- A tube through a robot's hollow forearm joint. Leads pass inside it; gear grease must stay outside.
- Positions are along the axis, forward from the rear face of the fixed housing.
- The tube turns with the forearm, ±180° at up to 400°/s. It is held in an aluminium hub with a 34 mm bore, from 120 to 130 mm. It enters from the front.
- A lip seal for a 32 mm shaft sits in the housing from 5 to 12 mm.
- From 15 to 118 mm, a gear part with a 36 mm bore spins round the tube at up to 3,300 rpm.
- In front of the hub there are 9 mm of free length.
- Inside run two 7 mm leads and one of 4 mm, which twist with the joint.
- 60 pieces a year.

The seal asks for a smooth, round 32 mm track, and the leads ask for the largest bore behind it. The sleeve is turned from 42CrMo4 and ground on the track and the hub seat. A 25 mm bore leaves a 3.5 mm wall and room for three leads to twist.

- The 32 mm outside runs on under the spinning gear part with 2 mm of clearance all round.
- The hub seat is 34.08 mm, pressed into the 34 mm bore. It holds the sleeve and closes the grease's way without a screw or O-ring. Being 2 mm larger than the track, it lets the track pass the hub untouched.
- A 42 mm collar, 4 mm thick, stops against the hub and stays within the 9 mm.
- The rear end tapers from 32 to 29 mm over 4 mm of length, at 21° to the axis, to open the seal's lip gently. For a 32 mm shaft the end should be no larger than 29 mm: a 30 mm end would be 1 mm too large, and the lip could catch on it. The taper ends 3 mm before the seal.
- The front mouth of the bore is chamfered for the leads. The rear mouth has a smooth 1 mm radius: a sharp edge there would turn round the leads with the joint and could cut their insulation.

CAD program (CadQuery, mm):

```python
"""J4 sleeve, the tube through the forearm joint. Its axis is z, with +z forward; the housing's rear face, from which the brief counts, is at z = 200."""

import cadquery as cq

SLEEVE_FIT = 0.08
LEAD_IN = 0.5
BARREL_BACK = 200
J4_OUTPUT_FACE = 320
J4_SEAL = (32, 42, 7)
HUB_WEB = 10
HUB_BORE = J4_SEAL[0] + 2  # the sleeve's seal track passes it untouched

J4_TRACK_R, J4_PRESS_R = J4_SEAL[0] / 2, (HUB_BORE + SLEEVE_FIT) / 2
# Its rear end is rounded inside for the leads, and tapered outside for the seal's lip
J4_SLEEVE_PROFILE = [
    (12.5, BARREL_BACK - 2),
    (14.5, BARREL_BACK - 2),
    (J4_TRACK_R, BARREL_BACK + 2),
    (J4_TRACK_R, J4_OUTPUT_FACE - 1),
    (J4_PRESS_R - LEAD_IN, J4_OUTPUT_FACE - 1),
    (J4_PRESS_R, J4_OUTPUT_FACE),
    (J4_PRESS_R, J4_OUTPUT_FACE + HUB_WEB),
    (21, J4_OUTPUT_FACE + HUB_WEB),
    (21, J4_OUTPUT_FACE + HUB_WEB + 4),
    (14.5, J4_OUTPUT_FACE + HUB_WEB + 4),
    (12.5, J4_OUTPUT_FACE + HUB_WEB + 2),
]


def make_j4_sleeve():
    return (
        cq.Workplane("XZ")
        .polyline(J4_SLEEVE_PROFILE)
        .close()
        .revolve(360, (0, 0), (0, 1))
        .faces("<Z")
        .edges(cq.selectors.RadiusNthSelector(0))
        .fillet(1)
    )


result = make_j4_sleeve()
```
